Two motor drives, each passing up to 385 W to a wheel, stand in a closed steel tub at either end of an outdoor rover and must lose their heat through its 2 mm floor. From the middle of the floor, which is 160 mm wide and 140 long inside, the drives' M4 threads are at 60 mm to either side and 40 fore and aft, each drive covering 34 × 104 mm; two cable glands, 30 across flats, already stand at (-24, 23) and (24, -23) when this piece goes in. High above the glands a ledge overhangs one end of the floor, by 16 mm in one tub and 25 in the other; the yearly need is 40.

A thin steel floor carries heat sideways poorly, so the drives need a spreader between them and it. I choose 4 mm of 6061 aluminium. With about 167 W/mK against steel's 50, it conducts (167 × 4) / (50 × 2), or nearly seven times, as much along its plane as the floor does.

The plate is 154 × 106 mm. That leaves 3 mm to each side wall, clear of the floor's bends, and 1 mm to the smaller ledge, which it passes straight down. The larger ledge leaves 115 mm, so there the plate goes in moved aside and is centred below it.

The glands are closed first, so the plate has to pass over them. Their corners measure 34.6 mm, and 40 mm holes clear them by 2.7 all round. These holes cut only 1 mm into the drives' footprints.

Four 4.5 mm holes let M4 screws from under the floor clamp floor, plate and drive together. The outline is flat, so it is laser cut, then anodised.

The model, in CadQuery:

```python
"""Heat plate."""

import cadquery as cq

MOTOR_SOCKET_R = 23
FRAME_HALF = 70
SHEET_T = 2
END_HALF = 82
HEAT_PLATE_T = 4
TUB_GLAND_X = 24
MOTOR_DRIVE_X = 60
GLAND_ROOM = 40
GASKET_LEDGE = (2 * (END_HALF - SHEET_T), 16)
UNITS = {
    "Motor drive": ((34, 104, 52), [(0, -40), (0, 40)], {
        "supply": ("XT30", 0, -40, 0), "can in": ("JST GH 4", 0, -24, 0), "can out": ("JST GH 4", 0, -10, 0),
        "stop": ("JST PH 4", 11, -24, 90), "motor": ("MR60", 0, 12, 0), "feedback": ("Micro-Fit 2x7", 0, 36, 0)}),
}
CLEAR = {3: 3.4, 4: 4.5, 5: 5.5, 6: 6.6, 8: 9}

TUB_GLANDS = [(-s * TUB_GLAND_X, s * MOTOR_SOCKET_R) for s in (1, -1)]  # each beyond the middle, so that its motor's cable bends gently
MOTOR_DRIVE_SCREWS = [(s * MOTOR_DRIVE_X, y) for s in (1, -1) for _, y in UNITS["Motor drive"][1]]

result = (
    cq.Workplane("XY")
    .rect(2 * END_HALF - 10, 2 * (FRAME_HALF - GASKET_LEDGE[1] - 1))
    .extrude(HEAT_PLATE_T)
    .edges("|Z")
    .fillet(4)
    .faces(">Z")
    .workplane(origin=(0, 0, HEAT_PLATE_T))
    .pushPoints(TUB_GLANDS)
    .hole(GLAND_ROOM)  # it drops over the closed glands, clear of their corners
    .pushPoints(MOTOR_DRIVE_SCREWS)
    .hole(CLEAR[4])
)
```
